Please design the upper flange of a tape reel, fixed for good to the hub after moulding. One million a year.

Datum: the hub's top rim, z 0, on the reel axis. The rim runs from Ø39 to Ø44 mm, and its bore is open below to more than 2 mm depth. The hub is PBT-GF30. The tape lies below the datum and fills out to Ø94.2 mm; its edge can wander and must not catch. The case leaves room to Ø97.8 mm.

Above, a fixed ring from Ø41.6 to Ø44 mm has its face at z 2.3. It must stop the reel after 1.1 mm of lift. Brake parts up to Ø35.5 mm are put in through the middle after the flange is on. The hub's open end needs support against the squeeze of the wound tape.

A permanent joint without loose parts or glue means ultrasonic welding, and that needs the hub's own resin: PBT-GF30, injection moulded. A pointed ridge 0.3 mm high runs round the middle of the rim. It melts first, and the flange sinks until it seats.

A spigot 1.5 mm deep and Ø38.9 mm centres the flange in the bore with 0.05 mm to spare at its mouth. It also props the hub's open end from inside. The 36.6 mm bore lets the brake parts through.

The flange is 1.2 mm thick, which leaves exactly the 1.1 mm of lift under the ring. Its radius of 48.3 mm covers the tape by 1.2 mm. The underside rises by 0.35 mm towards the rim and ends in a 0.3 mm radius, so that a wandering tape edge slides in.

The model, in FreeCAD:

```python
"""Upper flange."""

import FreeCAD as App
import Part
from FreeCAD import Vector

RIB = 1.2
HUB_R = 22
HUB_WALL = 2.5
FLANGE_R = 48.3
FLANGE_T = 1.2
FLARE, RIM_R = 0.35, 0.3  # the underside opens away from the tape, and ends round
SPIGOT_H, RIDGE_H = 1.5, 0.3  # the upper flange's spigot, and its weld ridge, which melts into the hub's rim
FLANGE_BORE = 2 * (HUB_R - HUB_WALL - RIB)

# Welded down until it seats on the hub's rim; its spigot props the hub's open end
bore, spigot = FLANGE_BORE / 2, HUB_R - HUB_WALL - 0.05
ridge = HUB_R - HUB_WALL / 2

points = [Vector(r, 0, z) for r, z in [
    (bore, -SPIGOT_H),
    (spigot, -SPIGOT_H),
    (spigot, 0),
    (ridge - RIDGE_H, 0),
    (ridge - 0.05, -RIDGE_H),
    (ridge + 0.05, -RIDGE_H),
    (ridge + RIDGE_H, 0),
    (HUB_R, 0),
    (FLANGE_R, FLARE),
    (FLANGE_R, FLANGE_T),
    (bore, FLANGE_T),
]]
profile = Part.Face(Part.makePolygon(points + points[:1]))
flange = profile.revolve(Vector(0, 0, 0), Vector(0, 0, 1), 360)

rim = [e for e in flange.Edges if all(abs(v.Z - FLARE) < 1e-6 for v in e.Vertexes)]
result = flange.makeFillet(RIM_R, rim)
Part.show(result)
```
